Design the left wall of the chassis of a tracked mower, 300 a year. It carries the track drive's outer bearing, the head's pivot and the covers.

Measure y forward along the deck and z up from the deck's rear edge. Ground level is turned 7 degrees nose up against the deck.

- Tub: ends 320 mm from the machine's centre.
- Covers: outer face at 370; M6 screws from below at 351, y = 40, 150, 430, 620 and 800.
- Drive bearing at (313, -254): 25 mm shaft with a 32 mm spacer round it that reaches through the wall, four M10 on a 70 mm square, level with the ground.
- Pivot boss, 45 mm diameter, at (789, -69).
- Two cross tubes, 60 wide by 40 high, level with the ground, centred at (493, -326) and (722, -298).
- Belly plate: M6 at (193, -315) and (378, -317).

Loads are 4 kN at the pivot and 1.5 kN of track pull, 100 mm outboard. It works in mud and wet.

The wall has to tie a bearing, a pivot and two tubes together in one plane, and offer a ledge for the covers. One laser-cut S235 plate, 4.76 mm thick, does both: its top is folded outward to a flange that reaches 370 mm from the centre, so the cover screws go up from below. The laser places all holes in one setting.

The lower edge runs level with the ground through the middle of the cross tubes. Notches take the tubes' upper halves, so the plate drops onto them and locates itself before welding.

The boss hole is 45.4 mm, which leaves 0.2 mm all round for fitting. At 4 kN the plate's edge there bears 4000 / (45 × 4.76) = 19 MPa. The drive shaft and its spacer pass a 41 mm hole, 4.5 mm clear all round, and the bearing bolts have 11 mm holes. Front and rear the plate tapers up. It is powder coated.

The part in build123d (millimetres):

```python
"""Left side."""

import math
from build123d import *

THIN = 1.52
SHEET = 3.04
PLATE = 4.76
BEND_R = {THIN: 2, SHEET: 4, PLATE: 6}  # inner radii
CLEAR = {3: 3.4, 4: 4.5, 5: 5.5, 6: 6.6, 8: 9, 10: 11, 12: 13.5}  # ISO 273 clearance holes
SPROCKET = (340, 190)
CROSS_TUBE, CROSS_TUBE_Y, CROSS_TUBE_Z = (60, 40, 3), (510, 740), 96
BELLY = Pos(0, 125, 122) * Rot(-7.5, 0, 0)
BELLY_BOLTS = [(85, 33), (270, 33)]
SHAFT_D = 25
UCF205 = (95, 70, 68, 14, 27, 35.8, 25, 33.7)
RAKE, DECK_ORIGIN = 7, (60, 480)
BODY_X, CHASSIS_X, CHASSIS_L = 370, 325, 835  # half widths, length
TUB_X = CHASSIS_X - PLATE
DECK_SCREW_X, CONSOLE_SCREW_Y, HOOD_SCREW_Y = 351, (40, 150), (430, 620, 800)  # from below
PIVOT = (835, 315)
PIVOT_BOSS_D = 45


def polar(length, degrees, start=(0, 0)):
    return (start[0] + length * math.cos(math.radians(degrees)), start[1] + length * math.sin(math.radians(degrees)))


def shifted(start, degrees, along, across):
    """The point so far along a direction, and so far to its left."""
    return polar(across, degrees + 90, polar(along, degrees, start))


def less(a, b):
    return (a[0] - b[0], a[1] - b[1])


def on_deck(point):
    return shifted((0, 0), RAKE, *less(point, DECK_ORIGIN))


def square(side, middle=(0, 0)):
    return [(middle[0] + u * side / 2, middle[1] + v * side / 2) for u in (-1, 1) for v in (-1, 1)]


def outline(corners):
    """A face through corners; a third number rounds that corner."""
    with BuildSketch() as sketch:
        Polygon(*[corner[:2] for corner in corners], align=None)
        for u, v, radius in (corner for corner in corners if len(corner) == 3):
            fillet(sketch.vertices().sort_by_distance((u, v, 0))[0], radius)
    return sketch.sketch


def folded(corners, t):
    """The section of a folded sheet whose metal lies to the right of the corners; a third number is an inner radius."""
    points = [Vector(*corner[:2]) for corner in corners]
    ways = [(b - a).normalized() for a, b in zip(points, points[1:])]
    rights = [Vector(way.Y, -way.X) for way in ways]
    near, far = [], []
    for k, (corner, p) in enumerate(zip(corners, points)):
        a, b = rights[max(k - 1, 0)], rights[min(k, len(rights) - 1)]
        q, radii = p + (a + b) * (t / (1 + a.dot(b))), [(), ()]
        if 0 < k < len(points) - 1:
            r = corner[2] if len(corner) == 3 else BEND_R[t]
            radii = [(r + t,), (r,)] if a.cross(b).Z < 0 else [(r,), (r + t,)]
        near.append((p.X, p.Y, *radii[0]))
        far.append((q.X, q.Y, *radii[1]))
    return outline(near + far[::-1])


def rod(diameter, a, b, mode=Mode.ADD):
    """A cylinder from point a to point b."""
    a, b = Vector(a), Vector(b)
    with Locations(Plane((a + b) / 2, z_dir=b - a).location):
        Cylinder(diameter / 2, (b - a).length, mode=mode)


def bore(diameter, a, b):
    rod(diameter, a, b, Mode.SUBTRACT)


def trim(sketch, plane=Plane.YZ):
    """Keeps what lies inside the sketch, seen square to the plane."""
    extrude(plane * sketch, amount=2000, both=True, mode=Mode.INTERSECT)


def wall(y):
    """The plane (x, z) at y; a negative extrusion runs forward."""
    return Plane.XZ.offset(-y)


side = -1

pivot, axle, sill = on_deck(PIVOT), on_deck(SPROCKET), CROSS_TUBE_Z
with BuildPart() as plate:
    extrude(wall(THIN) * folded([(TUB_X, -400), (TUB_X, 0), (BODY_X, 0)], PLATE), amount=THIN - CHASSIS_L)
    trim(outline([(THIN, 1), (THIN, -245), (22, -300, 15), (*on_deck((290, sill)), 60), (*on_deck((800, sill)), 15), (CHASSIS_L, -130, 30), (CHASSIS_L, 1)]))
    with BuildSketch(Plane.YZ):
        with Locations(*[on_deck((y, sill)) for y in CROSS_TUBE_Y]):
            RectangleRounded(CROSS_TUBE[0] + 0.6, CROSS_TUBE[1], 2 * CROSS_TUBE[2], rotation=RAKE)
        with Locations(pivot):
            Circle(PIVOT_BOSS_D / 2 + 0.2)
        with Locations(axle):
            Circle(SHAFT_D / 2 + 8)
        with Locations(*[on_deck(point) for point in square(UCF205[1], SPROCKET)]):
            Circle(CLEAR[10] / 2)
        with Locations(*[on_deck(tuple((BELLY * Pos(0, *point)).position)[1:]) for point in BELLY_BOLTS]):
            Circle(CLEAR[6] / 2)
    extrude(amount=BODY_X, mode=Mode.SUBTRACT)
    for y in CONSOLE_SCREW_Y + HOOD_SCREW_Y * (side < 0):
        bore(CLEAR[6], (DECK_SCREW_X, y, 1), (DECK_SCREW_X, y, -PLATE - 1))
    if side < 0:
        mirror(about=Plane.YZ, mode=Mode.REPLACE)

result = plate.part
```
